Five shafts in a sewer crawler's cable launcher pass from a greased gear room, through a brass wall, into a channel full of sewage. Each needs a bearing at the gear end.

- Shaft: 7.95 mm. Four are driven, hardened and ground; the fifth only counts cable, lightly loaded, and is soft stainless.
- Seat: a 12 mm bore, 6 mm deep from the gear room's face.
- Directly behind the seat lies an X-ring in a recess 11.1 mm across. The bearing has to close that recess.
- The shaft's gear turns 0.3 mm from the wall's face, so nothing may stand proud.
- Load up to 550 N, mostly from the overhung gear, at 135 rpm for some minutes at a time.
- Replaceable when worn, without touching the wall.
- Quantity: 300 a year.

A ball bearing for an 8 mm shaft would fit a 12 mm bore only as a very thin one, and it would not shut the seal in. A plain bush does both jobs. Its inner end is the missing wall of the X-ring's recess.

I turn it from phosphor bronze, which runs well on a hardened shaft in grease. It is 6 mm long, so it fills the seat and ends flush with the wall. With its edges broken by 0.3 mm it bears on 5.4 mm: 550/(8 × 5.4) = 13 MPa, at 0.06 m/s. That suits greased bronze in short runs.

The outside is 0.03 mm over the bore for a press fit, and the 8 mm hole leaves the shaft 0.05 mm before pressing. Turning and reaming in one chucking keeps the two diameters concentric. There is no flange, since the gear leaves no room for one.

The model, in build123d:

```python
"""Feed bush. Runs in grease, and shuts the X-ring in."""

from functools import cache
from math import hypot
from build123d import *

PRESS = 0.03                    # a pressed shaft is this much over its hole
FEED_SHAFT_D = 8
FEED_BORE = 12
FEED_BUSH_L = 6


def polygon(points):
    """A polygon's face; a corner with a third number is rounded to that radius."""
    if sum(p[0] * q[1] - q[0] * p[1] for p, q in zip(points, points[1:] + points[:1])) < 0:
        points = points[::-1]
    face = Face(Wire.make_polygon([p[:2] for p in points]))
    for p in points:
        if len(p) > 2:
            face = face.fillet_2d(p[2], [face.vertices().sort_by_distance((*p[:2], 0))[0]])
    return face


def outline(points, mode=Mode.ADD):
    add(polygon(points), mode=mode)


def turned(profile, axis="Z", mode=Mode.ADD):
    """Revolves (radius, length) points; a corner with a third number is chamfered by that much."""
    points = []
    for before, p, after in zip(profile[-1:] + profile, profile, profile[1:] + profile[:1]):
        for q in (before, after) if len(p) > 2 else ():
            f = p[2] / hypot(q[0] - p[0], q[1] - p[1])
            points.append((p[0] + (q[0] - p[0]) * f, p[1] + (q[1] - p[1]) * f))
        points += [p] * (len(p) == 2)
    with BuildSketch(Plane.XZ if axis == "Z" else Plane.XY) as section:
        outline(points if axis == "Z" else [p[::-1] for p in points])
    revolve(section.sketch, Axis.Z if axis == "Z" else Axis.X, mode=mode)


def ring(bore, d, length, edge=0.3, start=0):
    """A turned ring or pin, its edges broken."""
    c = (edge,) if edge else ()
    inner = c if bore and d - bore > 6 * edge else ()
    turned([(bore / 2, start, *inner), (d / 2, start, *c), (d / 2, start + length, *c), (bore / 2, start + length, *inner)])


@cache
def make_sleeve(bore, d, length):
    """A plain turned bush or spacer."""
    with BuildPart() as sleeve:
        ring(bore, d, length)
    return sleeve.part


result = make_sleeve(FEED_SHAFT_D, FEED_BORE + PRESS, FEED_BUSH_L)
```
